Four supports hold a plate 26 mm above a steel table, and a vibrating bowl feeder stands on that plate; together they weigh about 35 kg, which puts some 100 N on the worst support, with light shaking at 60 Hz. The supports stand at the corners of a rectangle of 270 by 246 mm, and at each corner an M5 screw passes down through the plate, along the support's axis, into a thread in the table. The plate's nearest edge is 13 mm from that axis and nothing may stand out past it; the shop is dry, and we need 40 supports a year.

The support is a spacer in compression, so I look for a stock section that already has a hole for the screw. A 25.4 mm square T-slot extrusion in 6063-T6 has a 5.4 mm bore, which clears the M5 screw by 0.2 mm all round, and its side lies 12.7 mm from the axis, inside the 13 mm allowed.

The section has about 340 mm² of metal, so 100 N gives 0.3 MPa; the screw's clamping force matters more than the weight. Each piece is sawn to 26 mm and needs no drilling. The saw cut must be square, because the plate rests on all four ends. The side slots come with the section and do no work here. A year's supply is little more than a metre of bar.

The model, in build123d:

```python
"""Standoff."""

from math import radians, tan
from types import SimpleNamespace as Sizes
from build123d import *

DRILL_POINT = 118
SMALL_PROFILE = Sizes(w=25.4, mouth=6.4, lip=2.2, room=13, deep=8, bore=5.4)
STANDOFF_L = 26
Z = Vector(0, 0, 1)
DOWN = (Align.CENTER, Align.CENTER, Align.MAX)


def facing(point, way):
    """A place at point, with its z along way."""
    return Location(Plane(origin=point, z_dir=way))


def drilled(d, depth, points, out=Z, point=False):
    """Holes into a face that looks along out; a blind one ends in the drill's point."""
    with Locations(*[facing(p, out) for p in points]):
        Cylinder(d / 2, depth, align=DOWN, mode=Mode.SUBTRACT)
        if point:
            with Locations((0, 0, -depth)):
                Cone(0, d / 2, d / 2 / tan(radians(DRILL_POINT / 2)), align=DOWN, mode=Mode.SUBTRACT)


def t_slot_outline(p):
    """The corners of an extrusion with a T-slot in each side."""
    h, c = p.w / 2, p.w / 25
    half = [(p.mouth / 2, h), (p.mouth / 2, h - p.lip), (p.room / 2, h - p.lip), (p.room / 2, h - p.deep + (p.room - p.mouth) / 2 + c), (p.mouth / 2 - c, h - p.deep)]
    side = [(h - c, h), *half, *[(-x, y) for x, y in reversed(half)], (c - h, h)]
    return [(v.X, v.Y) for k in range(4) for v in (Vector(q).rotate(Axis.Z, 90 * k) for q in side)]


p = SMALL_PROFILE
length = STANDOFF_L
thread = 0

with BuildPart() as bar:
    with BuildSketch():
        Polygon(*t_slot_outline(p), align=None)
        Circle(p.bore / 2, mode=Mode.SUBTRACT)
    extrude(amount=length)
    if thread:
        drilled(8, thread, [(0, 0, 0)], -Z)

result = bar.part
```
